A drone of about 10 kg stands on four tall legs. Each leg is a pair of these parts, facing each other across the leg's centre plane. Design one side.

Heights are above the floor.

1. At the top it bolts flat against a tube clamp whose face is 19 mm from the centre plane, with M3 bolts at 502 and 468 mm.
2. At 228 mm an M3 bolt draws it against a spacer that ends 8 mm from the centre plane.
3. At the bottom it holds a foot 4 mm thick and 10 mm wide, with M3 bolts at 69 and 46 mm. The foot alone touches the ground.
4. A straight landing at 3 g puts 36 N down each side.
5. Propellers pass above, from 539 mm up.
6. It is used outdoors, and 80 are needed a year.

Buckling settles the section. The longest free length is 233 mm, from the clamp's lower post to the spacer. A strip of 10 × 2 mm has I = 10 × 2³ / 12 = 6.7 mm⁴, and so buckles at π² × 69,000 × 6.7 / 233² = 84 N, over twice the 36 N.

Flat 6061-T6 strip is cut on the laser with its five 3.4 mm holes, then bent four times on the brake. The bends are only about 3°, with an inside radius of 6 mm, which suits this hard temper. They leave the strip flat where it meets clamp, spacer and foot.

It runs from 39 to 509 mm, so it ends 7 mm beyond the outer bolts and stays well clear of the ground. The ends are rounded at 3 mm. The outline's edges are broken by 0.3 mm with a brush.

The part in build123d (millimetres):

```python
"""Leg strip. One side of a leg; it lies flat at the clamp, the spacer and the foot."""

from math import pi
from build123d import *

M3_CLEAR = 3.4
EDGE_BREAK, SMALL_HOLE = 0.3, 12  # brushed on all round, but for holes under that size
ARM_Z = 485
CLAMP_H = 19
CLAMP_PITCH = 34
STRIP_W = 10
STRIP_T = 2
STRIP_BEND_R = 6
STRIP_TOP, STRIP_KNEE, STRIP_ANKLE, STRIP_END = 509, 452, 84, 39
SPACER_Z = 228
SPACER_LAND = 28
SPACER_L = 16
FOOT_T = 4
FOOT_HOLES = (46, 69)
FOOT_R = 3


def cut_edges(sheet, thickness):
    """Where the two faces of a flat or bent sheet meet its outline and its windows."""
    faces = [f for f in sheet.faces() if f.area > thickness * f.outer_wire().length or all(abs(e.length - thickness) > 0.001 for e in f.edges())]
    edges = [e for f in faces for w in (f.outer_wire(), *(w for w in f.inner_wires() if w.length > pi * SMALL_HOLE)) for e in w.edges()]
    return [e for e in edges if edges.count(e) == 1]


STRIP_LINE = [(CLAMP_H, STRIP_TOP), (CLAMP_H, STRIP_KNEE), (SPACER_L / 2, SPACER_Z + SPACER_LAND / 2), (SPACER_L / 2, SPACER_Z - SPACER_LAND / 2), (FOOT_T / 2, STRIP_ANKLE), (FOOT_T / 2, STRIP_END)]
STRIP_HOLES = (ARM_Z + CLAMP_PITCH / 2, ARM_Z - CLAMP_PITCH / 2, SPACER_Z, *FOOT_HOLES)

with BuildPart() as strip:
    with BuildSketch(Plane.YZ):
        with BuildLine():
            FilletPolyline(*[(y + STRIP_T / 2, z) for y, z in STRIP_LINE], radius=STRIP_BEND_R + STRIP_T / 2)
            offset(amount=STRIP_T / 2, side=Side.BOTH, kind=Kind.ARC)
        make_face()
        with Locations((0, STRIP_END)):
            Rectangle(4 * CLAMP_H, STRIP_TOP - STRIP_END, align=(Align.CENTER, Align.MIN), mode=Mode.INTERSECT)
    extrude(amount=STRIP_W / 2, both=True)
    ends = strip.edges().filter_by(Axis.Y).group_by(Axis.Z)
    fillet(ends[0] + ends[-1], FOOT_R)
    chamfer(cut_edges(strip, STRIP_T), EDGE_BREAK)
    with BuildSketch(Plane.XZ):
        with Locations(*[(0, z) for z in STRIP_HOLES]):
            Circle(M3_CLEAR / 2)
    extrude(amount=-2 * CLAMP_H, mode=Mode.SUBTRACT)

result = strip.part
```
